We need the grip for a handheld marking machine of about 2.4 kg. The operator carries the machine by it and starts it with the forefinger of the same hand, often in gloves and with oily hands.

It stands out level from the rear face of a vertical bracket. Datum: the centre of the joint on that face. Two M4 screws come through the bracket at 9 mm left and right, and stand 13 mm out of its face. The start button sits on the same face, 15.5 mm to one side and 13 mm below the datum; its rim is 14 mm across, and must stay clear. Nothing else limits the space within 150 mm behind the bracket. The worst load is 200 N downward at 85 mm from the face. Yearly need: 300.

The load makes 200 × 85 = 17 N m at the root. A section 25 mm wide and 11 mm high, rounded to R5, has a section modulus of about 426 mm³, so it sees 40 MPa. That is low for 6061-T6. The two screws pull 5.5 mm above the lower edge, which gives 1.5 kN each; their threads are 14.5 mm deep.

The neck is 19 mm long. There the handle cranks down 10 mm, which puts the grip almost level with the button, so the forefinger reaches it without bending up. The grip then rises at 8 degrees and is 115 mm long, enough for a gloved hand. The rounded neck clears the button's rim by about 2.8 mm.

Because the thickness is the same everywhere, the outline can be profiled from plate and rounded over from both sides, with no mould. Powder coating makes the bare metal warmer and less slippery. The end face stays flat for the joint.

The model, in CadQuery:

```python
"""Handle."""

import math
import cadquery as cq

PITCH = {2: 0.4, 3: 0.5, 4: 0.7, 5: 0.8, 8: 1.25}  # ISO 261 coarse
DRILL_POINT = 0.5 / math.tan(math.radians(59))  # cone of a 118 degree drill, in diameters
RUN_OUT = 3  # pitches drilled beyond a blind thread
HANDLE_SCREW_X = 9
HANDLE_TAP = 14.5
HANDLE_W, HANDLE_T, HANDLE_R = 25, 11, 5
NECK_L, CRANK_ANGLE, CRANK_DROP, GRIP_RAKE = 19, 60, 10, 8
CRANK_OUTER_R, CRANK_INNER_R = 6, 4.5
GRIP_L = 115


def tapped(d, depth, origin):
    """The room of a blind tapped hole, from origin along +x."""
    core, floor = d - PITCH[d], depth + RUN_OUT * PITCH[d]
    return (
        cq.Workplane("XY", origin=origin)
        .polyline([(0, 0), (0, d / 2), (depth, d / 2), (depth, core / 2), (floor, core / 2), (floor + core * DRILL_POINT, 0)])
        .close()
        .revolve(360, (0, 0, 0), (1, 0, 0))
    )


def handle_corners():
    """The handle's side outline: a neck, a crank down and a grip that rises again, all of one thickness."""
    crank, rake, half = math.radians(CRANK_ANGLE), math.radians(GRIP_RAKE), HANDLE_T / 2
    knee = cq.Vector(NECK_L + CRANK_DROP / math.tan(crank), -CRANK_DROP)
    along, across = cq.Vector(math.cos(rake), math.sin(rake)), cq.Vector(-math.sin(rake), math.cos(rake))
    spine = [cq.Vector(0, 0), cq.Vector(NECK_L, 0), knee, knee + along * GRIP_L]
    mitres = [cq.Vector(0, 1), cq.Vector(math.tan(crank / 2), 1), across + along * math.tan((crank + rake) / 2), across]
    end_r = half - 0.2
    lower = [(p - m * half, r) for p, m, r in zip(spine, mitres, (0, CRANK_INNER_R, CRANK_OUTER_R, end_r))]
    upper = [(p + m * half, r) for p, m, r in zip(spine, mitres, (0, CRANK_OUTER_R, CRANK_INNER_R, end_r))]
    return [(p.x, p.y, r) for p, r in lower + upper[::-1]]


corners = handle_corners()
handle = cq.Workplane("XY").polyline([(x, y) for x, y, _ in corners]).close().extrude(HANDLE_W / 2, both=True)
for x, y, r in corners:
    if r:
        handle = handle.edges("|Z").edges(cq.selectors.NearestToPointSelector((x, y, 0))).fillet(r)

# round both broad faces, except along the neck's end
handle = handle.faces("|Z").edges().filter(lambda edge: edge.Center().x > 0.1).fillet(HANDLE_R)

for side in (-1, 1):
    handle = handle.cut(tapped(4, HANDLE_TAP, (0, 0, side * HANDLE_SCREW_X)))

result = handle
```
